If a robot's shoulder runs past its limit, a polyurethane ring on the lower arm strikes a cast lug, and this part is the post inside that ring. The ring is 50 mm outside and 28 mm long with a bore of 24.6 mm, and stands on the arm's face. Below the face the arm has a bored seat, 25 mm across and 16 mm deep, with an M8 thread on its axis. The blow is about 25 kN sideways, centred 15 mm above the face. The ring must stay on the post and be replaceable. Yearly need: 400.

The post is a short cantilever, so its root at the arm's face decides the steel. With 24.96 mm outside and a 9 mm screw hole, the section modulus there is 1,500 mm³, and 25,000 × 15 / 1,500 gives 250 MPa. C45 carries that without yielding.

The foot fills the 16 mm seat with 0.04 mm of play, so the seat takes the side load and the M8 screw only holds the post down. The screw's head sits in a 14 mm counterbore that stops 18 mm above the face, which keeps the wider hole away from the root. A lip 29 mm across and 1.5 mm thick at the top keeps the ring on; the ring is pushed on from the foot. All of it is round, so it is turned from bar, then blackened.

CAD program (CadQuery, mm):

```python
"""J2 stop sleeve."""

import cadquery as cq

PLAY = 0.04
CLEARANCE = {3: 3.4, 4: 4.5, 5: 5.5, 6: 6.6, 8: 9, 10: 11, 12: 13}
COUNTERBORE = {3: 6, 4: 8, 5: 10, 6: 11, 8: 14, 10: 18}


class Post:
    """A stop's steel post, which stands in a bored seat and is drawn down by a screw. At J2 and J3 its polyurethane ring meets the flat face of a cast lug."""

    def __init__(self, across, sunk, long, seat):
        self.across = across
        self.sunk = sunk
        self.long = long  # under its lip
        self.seat = seat  # of its screw's head


J2_POST = Post(25, 16, 28, 18)
POST_LIP = (2, 1.5)
STOP_SCREW = 8


def stop_sleeve(post):
    high = post.long + POST_LIP[1]
    body = (
        cq.Workplane("XY", origin=(0, 0, -post.sunk))
        .circle((post.across - PLAY) / 2)
        .extrude(post.sunk + post.long)
        .faces(">Z").workplane()
        .circle(post.across / 2 + POST_LIP[0])
        .extrude(POST_LIP[1])
        .faces(">Z").workplane()
        .cboreHole(CLEARANCE[STOP_SCREW], COUNTERBORE[STOP_SCREW], high - post.seat)
    )

    # the inner corners, under the lip and around the screw's seat, stay sharp
    corners = [((post.across - PLAY) / 2, post.long), (COUNTERBORE[STOP_SCREW] / 2, post.seat)]
    return (
        body.edges("%CIRCLE")
        .filter(lambda e: not any(abs(e.radius() - r) < 1e-3 and abs(e.Center().z - z) < 1e-3 for r, z in corners))
        .chamfer(0.4)
    )


result = stop_sleeve(J2_POST)
```
